Ballast at the tail of a lift truck must add at least 450 kg m about the load axle, which lies 2,150 mm ahead of the rear face. It may use the space between the rear cover's inner face, 5 mm from that datum, and two upright webs that start at 110. The corner posts limit it to 470 on each side of the middle. It stands on a base plate whose top is 59.5 above the floor. The cover has a wheel opening 380 wide and 255 high that must stay free, and sensor leads pass at height 83, 420 from the middle. On the left, a floor support hangs down to 580; on the right the space is open to about 800. Yearly need: 60, for indoor use.

Ballast works best far back and in one lump, so this is a single S235 plate, 76.2 thick, standing against the rear cover. It is flame-cut: at 60 a year a casting would need a pattern, and steel plate is denser than iron.

The face has about 397,000 mm². Times 76.2 and 7.85 g/cm³ that gives 237 kg. Its middle lies 2.11 m behind the load axle, so it adds 500 kg m.

An arch 410 wide and 285 high keeps the wheel opening free. Beside it two legs, each 95 wide, reach down to the base plate and carry the weight. Outside the legs the lower edge rises to 150, over the sensor leads. The top is stepped: 560 on the left, 20 below the floor support, and 680 on the right, where there is room for more steel. The plate ends at 81 from the datum, 29 short of the webs. It is welded to base plate and cover.

The part in CadQuery (millimetres):

```python
"""Counterweight. Stands inside the rear cover, astride the opening for the drive wheel.

y runs forward from the cover's inner face, 5 ahead of the rear face; z is the height above the floor.
"""

import cadquery as cq

T10 = 9.53
T76 = 76.2
GROUND = 50
FLOOR = GROUND + T10
WEIGHT_HALF, WEIGHT_Z, WEIGHT_TOPS, WEIGHT_LEGS, WEIGHT_ARCH = 460, 150, (560, 680), (205, 300), 285


def both_sides(*corners):
    """Corners on one side, followed by their mirror images."""
    return [*corners, *((-x, z) for x, z in corners[::-1])]


(inner, outer), (low, high), w = WEIGHT_LEGS, WEIGHT_TOPS, WEIGHT_HALF
weight = (
    cq.Workplane("XZ")
    .polyline([
        (w, high), (0, high), (0, low), (-w, low),
        *both_sides((-w, WEIGHT_Z), (-outer, WEIGHT_Z), (-outer, FLOOR), (-inner, FLOOR), (-inner, WEIGHT_ARCH)),
    ])
    .close()
    .extrude(-T76)
)
# Top, step and shoulder corners
weight = weight.edges("|Y").filter(lambda e: round(e.Center().z, 3) in (WEIGHT_Z, low, high)).fillet(20)
# Arch over the drive wheel
weight = weight.edges("|Y").filter(lambda e: abs(e.Center().z - WEIGHT_ARCH) < 0.01).fillet(80)

result = weight
```
